A radiation probe points straight ahead from a robot arm's tool face. Design its holder. Datum: the tool face, z outward.

- Tool face: 31.5 H7 recess, free to 6 mm deep; four M6 threads on a 50 mm circle, right through 10 mm of metal.
- An 8 mm camera bracket lies between tool face and holder, with a 31.8 mm hole and four 6.6 mm holes. The same screws clamp both; M6 × 30 button heads, 10.5 mm across, are used.
- Probe: 30 mm across, 119 mm long, 0.19 kg. Its rear end sits at z = 12, and its lead leaves the side at z = 60.
- It is taken out for calibration, and must come back on the axis and at the same depth.
- The robot works indoors near cameras, so bright surfaces are unwelcome.
- Five a year.

Probe, recess and screw circle share one axis, so the holder is turned from 6061 bar, then drilled, tapped and painted black against glare. Spigot, bore, set screw thread and the flange's rear face are masked and stay bare: a coat of 0.05 mm would make the spigot 31.56 mm, too large for the recess, and the bore 30.0 mm, with no play for the probe.

A spigot of 31.46 mm passes through the bracket and 3 mm into the tool face's recess. It centres the holder directly on the arm, whatever play the bracket has. The 64 mm flange is 12 mm thick: with the 8 mm bracket, the M6 × 30 screws have 30 − 20 = 10 mm of thread, the full depth there is.

The probe slides into a 30.1 mm bore and stops on a shoulder at z = 12, which gives the same depth each time. The bore guides it for 24 mm and ends at z = 36, well short of the lead. One M4 set screw in the 4 mm wall holds it, enough for 0.19 kg and quick to loosen.

The boss is 38 mm across, so the button heads just pass beside it. A 20 mm hole runs on through the spigot.

The part in CadQuery (millimetres):

```python
"""Probe holder. Here z = 0 lies 84 mm behind the tool face, which is at z = FLANGE."""

import cadquery as cq

CLEAR = {2.5: 2.9, 3: 3.4, 4: 4.5, 5: 5.5, 6: 6.6, 8: 9}  # ISO 273 clearance holes
FIT = 0.04  # play of a pilot, taken off the shaft
EASE = 0.4  # lead-in chamfer
FLANGE = 84
ISO_PCD = 50
ISO_RECESS = 31.5
TOOL_PLATE_T = 8
HOLDER_D = 64
HOLDER_T = 12
HOLDER_BOSS = 38
HOLDER_L = 28
PROBE_D = 30

HOLDER_Z = FLANGE + TOOL_PLATE_T
PROBE_Z, SET_SCREW_Z = HOLDER_Z + 4, HOLDER_Z + HOLDER_L - 7


def make_probe_holder():
    holder = (
        cq.Workplane("XY", origin=(0, 0, HOLDER_Z))
        .circle(HOLDER_D / 2)
        .extrude(HOLDER_T)
        .faces(">Z").edges().chamfer(2)
        .faces("<Z").edges().chamfer(EASE)
        .faces(">Z").workplane()
        .circle(HOLDER_BOSS / 2)
        .extrude(HOLDER_L - HOLDER_T)
        .faces(">Z").edges().chamfer(1)
        .faces("<Z").workplane()
        .circle((ISO_RECESS - FIT) / 2)
        .extrude(HOLDER_Z - (FLANGE - 3))
        .faces(">Z").workplane()
        .hole(PROBE_D + 0.1, HOLDER_Z + HOLDER_L - PROBE_Z)
        .faces("<Z").workplane()
        .hole(20)
        .faces("<Z").edges().chamfer(EASE)
        .faces(">Z").edges(cq.selectors.RadiusNthSelector(0)).chamfer(EASE)
    )
    bolt_holes = (
        cq.Workplane("XY", origin=(0, 0, HOLDER_Z))
        .polarArray(ISO_PCD / 2, 45, 360, 4)
        .circle(CLEAR[6] / 2)
        .extrude(HOLDER_T)
    )
    set_screw = (
        cq.Workplane("XZ", origin=(0, -HOLDER_BOSS / 2, SET_SCREW_Z))
        .circle(4 / 2)
        .extrude(-((HOLDER_BOSS - PROBE_D) / 2 + 1))
    )
    return holder.cut(bolt_holes).cut(set_screw)


result = make_probe_holder()
```
